This is the visible top shell of a window cleaning robot; it keeps splashes off the electronics and carries the controls, and 50,000 are needed a year. From the fan axis, and upward from the seam, the tray below is a 285 x 139 mm oval with a 2.2 mm lip (end radius 68.8 about x = ±73) and screw seats at height 18, at (0, ±58), ±(121, 31) and ±(108, -45); a 35 mm motor reaches height 48.5 on the axis, the battery's top lies at 21, centred on (-61, 50.6), and two exhaust shafts, 57.2 mm wide and 53.1 mm in outer radius, rise to 31 on the ±y sides; each has a ledge at 27.6 on its inner side, for a foam gasket 3 mm wide and 2 mm thick at radius 44. It also takes a rocker (8.8 x 13.6 cut-out), an M12 button and an M8 jack near x = -103, a 76 x 29 x 0.5 mm window at x = 81, a 52 x 16.5 x 0.25 mm warning label at x = -83.5, an indicator board with its upper face at 24.2 and screws at (81, -17) and (81, 3), and sound holes for a buzzer at (112.5, 0).

The shell needs a clean outside and many fixings inside, at a volume that pays for a polished tool, so it is white ABS, moulded with 2 mm walls and 1° of draft. Every opening faces up, so the two mould halves form them all without slides.

The deck lies at height 31, level with the exhaust shafts. Only the motor needs more, so a round boss, 90 mm across, rises to 61 there instead of the whole deck. The arc openings are 58 mm wide, 0.4 mm clear of each shaft's side, with a lead-in below because the shafts enter blind.

A rebate, 0.15 mm clear, fits over the tray's lip and locates the seam. Six 5.2 mm bosses come down to the screw seats. Three ribs stop 1.5 mm above the battery, so that a 2 mm foam pad between them holds it down. The window lies flush in a 0.5 mm recess, and the three controls share a well 2 mm deep.

The seven 1.8 mm buzzer holes lie above the electronics and, left open, would let splashes in. They span 11 mm, so a waterproof acoustic membrane of expanded PTFE, 16 mm across, is stuck behind them before the cover is fitted. Its adhesive rim, 2 mm wide, seals on the deck's flat underside 0.5 mm clear of the holes, and the free middle lets the sound through.

The model, in CadQuery:

```python
"""Cover. Heights count from the glass, z = 0, which lies 35 mm below the seam."""

import math
import cadquery as cq

END_X = 73                      # centres of the housing's round ends
WALL, DRAFT, RIB_DRAFT = 2, 1, 0.6
ROOT_R = 0.5                    # fillet at the foot of bosses
BASE_Z = 22.5                   # underside of the chassis
FLOOR_Z = BASE_Z + WALL
SEAM_Z, DECK_Z, BOSS_Z = 35, 66, 96
COVER_R, STEP_R, DECK_R, SHOULDER = 70, 67.4, 63, 6
BAND_Z, STEP_Z = 44.5, 46
BOSS_R, BOSS_ROUND, BOSS_FLARE = 45, 9, 4.5
ARC_R, ARC_HALF = 53.5, 29      # exhaust openings
WINDOW_X, WINDOW_L, WINDOW_W = 81, 76, 29
WARNING_X, WARNING_L, WARNING_W, WARNING_CORNER = -83.5, 52, 16.5, 3
FILM, PANE = 0.25, 0.5          # thickness of labels and of windows
SOUND_X, SOUND_R, SOUND_D = 112.5, 4.6, 1.8
PANEL_X, PANEL_L, PANEL_W, PANEL_DEPTH, PANEL_SLOPE = -103, 57, 17.5, 2, 30
ROCKER_Y, BUTTON_Y, JACK_Y = 16.3, -2, -19.5
ROCKER_CUT = (8.8, 13.6)        # KCD11 panel cut-out
BUTTON_D, JACK_D = 12, 8        # M12 x 0.75 and M8 x 0.75 panel threads
RECEIVER_Y = -25
LIP_R = 68.8
LIP_H = 2.5
SCREW_D = 2.6
PILOT_D = 2.08
BOARD_PILOT_D = 1.6
INDICATOR_BOSS_D = 4.4
WELL_Z = 53                     # top of the screw wells
SIDE_WELL_Y = 58
SIDE_WELLS = [(0, SIDE_WELL_Y), (0, -SIDE_WELL_Y)]
END_WELLS = [(end * x, end * y) for end in (1, -1) for x, y in ((121, 31), (108, -45))]
BATTERY_AT, BATTERY_SIZE, BATTERY_PAD_T = (-61, 50.6), (50, 20, 30), 2
BATTERY_Z = FLOOR_Z + BATTERY_PAD_T * 0.75
BATTERY_TOP = BATTERY_Z + BATTERY_SIZE[2]
VENT_LEAD = 0.5
INDICATOR_HOLES = (8, 28)
INDICATOR_LAMPS = (-6, -9.5)
UPPER_INDICATOR_Z = 59.2
UPPER_POSTS = [(WINDOW_X, RECEIVER_Y + u) for u in INDICATOR_HOLES]


def lean(height, angle=DRAFT):
    """How far a drafted face moves in over that height."""
    return abs(height) * math.tan(math.radians(angle))


def section(corners, plane="XZ"):
    """A closed outline through corners (u, v), or (u, v, radius) where one is rounded."""
    points = [cq.Vector(*c[:2]) for c in corners]
    outline = cq.Workplane(plane).moveTo(points[0].x, points[0].y)
    for before, corner, point, after in zip(points, corners[1:], points[1:], points[2:] + points[:1]):
        if len(corner) == 3 and corner[2] > 0:
            radius = corner[2]
            a, b = (before - point).normalized(), (after - point).normalized()
            half = a.getAngle(b) / 2
            start = point + a * (radius / math.tan(half))
            end = point + b * (radius / math.tan(half))
            middle = point + (a + b).normalized() * (radius / math.sin(half) - radius)
            outline = outline.lineTo(start.x, start.y).threePointArc((middle.x, middle.y), (end.x, end.y))
        else:
            outline = outline.lineTo(point.x, point.y)
    return outline.close()


def turned(corners):
    """A section (radius, z) turned about the z axis."""
    return section(corners).revolve(360, (0, 0), (0, 1))


def bosses(points, root, tip, d):
    """Drafted posts, d across at the tip, each with a fillet at its foot."""
    wide, sunk = d / 2 + lean(tip - root, RIB_DRAFT), root + math.copysign(0.4, root - tip)
    boss = turned([(0, sunk), (wide + 2 * ROOT_R, sunk), (wide + 2 * ROOT_R, root), (wide, root, ROOT_R), (d / 2, tip), (0, tip)]).val()
    return cq.Workplane().pushPoints(points).eachpoint(lambda loc: boss.moved(loc), True)


def pilots(body, points, mouth, floor, d=PILOT_D):
    """Cuts drafted holes for thread-forming screws, each with its lead-in."""
    lead = 0.35
    holes = cq.Workplane(origin=(0, 0, mouth)).pushPoints(points).circle(d / 2).extrude(floor - mouth, taper=RIB_DRAFT)
    leads = cq.Workplane(origin=(0, 0, mouth)).pushPoints(points).circle(d / 2 - 0.05 + lead).extrude(lead, taper=45)
    return body.cut(holes).cut(leads)


def inset(line, wall):
    """The line that runs a wall's thickness to the left of this one, with its radii."""
    points = [cq.Vector(*c[:2]) for c in line]
    normals = [cq.Vector(0, 0, 1).cross(b - a).normalized() for a, b in zip(points, points[1:])]
    result = []
    for corner, point, a, b in zip(line, points, [normals[0], *normals], [*normals, normals[-1]]):
        moved = point + (a + b) * (wall / (1 + a.dot(b)))
        radius = corner[2] - math.copysign(wall, a.cross(b).z) if len(corner) == 3 else 0
        result.append((moved.x, moved.y, radius if radius > 0.2 else 0))
    return result


def oval(corners):
    """A section (radius, z) carried round a track of two half circles whose centres lie at x = -END_X and END_X."""
    plane = cq.Plane(origin=(END_X, 0, 0), xDir=(0, -1, 0), normal=(-1, 0, 0))
    end = section(corners, plane).revolve(180, (0, 0), (0, 1))
    half = end.union(section(corners, plane).extrude(2 * END_X))
    return half.union(half.rotate((0, 0, 0), (0, 0, 1), 180))


def rib(x, y, length, root, tip, thick, draft=RIB_DRAFT):
    """A straight drafted rib along y, thick at its root."""
    slim = 2 * lean(tip - root, draft)
    return (
        cq.Workplane(origin=(x, y, root))
        .rect(thick, length)
        .workplane(offset=tip - root)
        .rect(thick - slim, length - slim)
        .loft(ruled=True)
    )


def panel_well(wall):
    """The well of the three controls, square at the rocker and round at the jack, grown by a wall."""
    depth = PANEL_DEPTH + wall
    grown = wall / math.cos(math.radians(PANEL_SLOPE))
    well = cq.Workplane(origin=(PANEL_X, 0, DECK_Z))
    for drop, grow in ((0, grown), (depth, grown - lean(depth, PANEL_SLOPE))):
        x, y = PANEL_W / 2 + grow, PANEL_L / 2 + grow
        well = (
            well.workplane(offset=-drop)
            .moveTo(-x, x - y)
            .threePointArc((0, -y), (x, x - y))
            .lineTo(x, y)
            .lineTo(-x, y)
            .close()
        )
    return well.loft(ruled=True)


def cover_body(wall):
    """The cover's outer skin (wall 0), or the room that lies a wall inside it."""
    low = SEAM_Z - (5 if wall else 0)
    side = inset([(COVER_R + lean(SEAM_Z - low), low), (COVER_R - lean(BAND_Z - SEAM_Z), BAND_Z, 1.2), (STEP_R, STEP_Z, 1), (DECK_R, DECK_Z, SHOULDER), (0, DECK_Z)], wall)
    boss = inset([(ARC_R, DECK_Z), (BOSS_R, DECK_Z, BOSS_FLARE), (BOSS_R - lean(BOSS_Z - DECK_Z), BOSS_Z, BOSS_ROUND), (0, BOSS_Z)], wall)
    return (
        oval([(0, side[0][1]), *side])
        .union(turned([(0, WELL_Z), (ARC_R, WELL_Z), *boss]))
        .cut(panel_well(wall))
    )


def arc_openings():
    """The two exhaust openings, down through the flare, with a lead-in for the vents."""
    inner, low, top, lead = BOSS_R + 0.2, DECK_Z - WALL - 0.1, DECK_Z + BOSS_FLARE, VENT_LEAD + 0.3
    cheeks = [(ARC_HALF + lead, low), (ARC_HALF, low + lead), (ARC_HALF + lean(top - low), top)]
    ring = turned([(inner + lean(top - low), low), (ARC_R + lead, low), (ARC_R, low + lead), (ARC_R, top), (inner, top)])
    return ring.intersect(section([*cheeks, *[(-x, z) for x, z in reversed(cheeks)]]).extrude(COVER_R, both=True))


def arc_seats():
    """Round each opening the flare is filled down to the deck's underside, where the vent's gasket bears."""
    inner, under, top = BOSS_R - WALL + 0.1, DECK_Z - WALL, DECK_Z + BOSS_FLARE
    half = ARC_HALF + 1.6
    wide = half + lean(top - under)
    ring = turned([(inner + lean(top - under), under), (ARC_R, under), (ARC_R, top), (inner, top)])
    band = section([(-half, under), (half, under), (wide, top), (-wide, top)]).extrude(COVER_R, both=True)
    return ring.intersect(band).intersect(cover_body(WALL / 2))


under = DECK_Z - WALL
cover = cover_body(0).cut(cover_body(WALL))
# Rebate for the chassis lip
cover = cover.cut(oval([(0, SEAM_Z), (LIP_R + 0.15, SEAM_Z), (LIP_R + 0.1, SEAM_Z + LIP_H), (0, SEAM_Z + LIP_H)]))
cover = cover.union(arc_seats())
# Screw bosses
cover = cover.union(bosses(END_WELLS + SIDE_WELLS, under, WELL_Z, 2 * SCREW_D))
cover = pilots(cover, END_WELLS + SIDE_WELLS, WELL_Z, under + 0.2)
cover = cover.union(bosses(UPPER_POSTS, under, UPPER_INDICATOR_Z, INDICATOR_BOSS_D))
cover = pilots(cover, UPPER_POSTS, UPPER_INDICATOR_Z, under + 0.2, BOARD_PILOT_D)
# Ribs that hold the battery down on its pads
for dx in (-15, 0, 15):
    x, y = BATTERY_AT[0] + dx, BATTERY_AT[1]
    cover = cover.union(rib(x, y, 14, under + 0.2, BATTERY_TOP + BATTERY_PAD_T * 0.75, 1.2))
cover = cover.cut(arc_openings())


def deck(x, y):
    """A workplane on the deck, centred at (x, y)."""
    return cq.Workplane(origin=(x, y, DECK_Z))


# Seats of the dark window and the warning label
cover = cover.cut(deck(WINDOW_X, 0).slot2D(WINDOW_L + 0.4, WINDOW_W + 0.4, 90).extrude(-PANE))
cover = cover.cut(
    deck(WARNING_X, 0)
    .rect(WARNING_W + 0.4, WARNING_L + 0.4)
    .extrude(-FILM)
    .edges("|Z")
    .fillet(WARNING_CORNER + 0.2)
)
# Openings for the receiver and lamps, the buzzer (a membrane stuck behind its holes keeps water out), the rocker, the button and the jack
through = -PANEL_DEPTH - WALL
cover = (
    cover.cut(deck(WINDOW_X, RECEIVER_Y).circle(3.6).extrude(through))
    .cut(deck(WINDOW_X, RECEIVER_Y + sum(INDICATOR_LAMPS) / 2).slot2D(5.5, 3, 90).extrude(through))
    .cut(deck(SOUND_X, 0).circle(SOUND_D / 2).extrude(through))
    .cut(deck(SOUND_X, 0).polarArray(SOUND_R, 0, 360, 6).circle(SOUND_D / 2).extrude(through))
    .cut(deck(PANEL_X, ROCKER_Y).rect(*ROCKER_CUT).extrude(through))
)
for y, d in ((BUTTON_Y, BUTTON_D), (JACK_Y, JACK_D)):
    cover = cover.cut(deck(PANEL_X, y).circle(d / 2 + 0.1).extrude(through))

result = cover
```
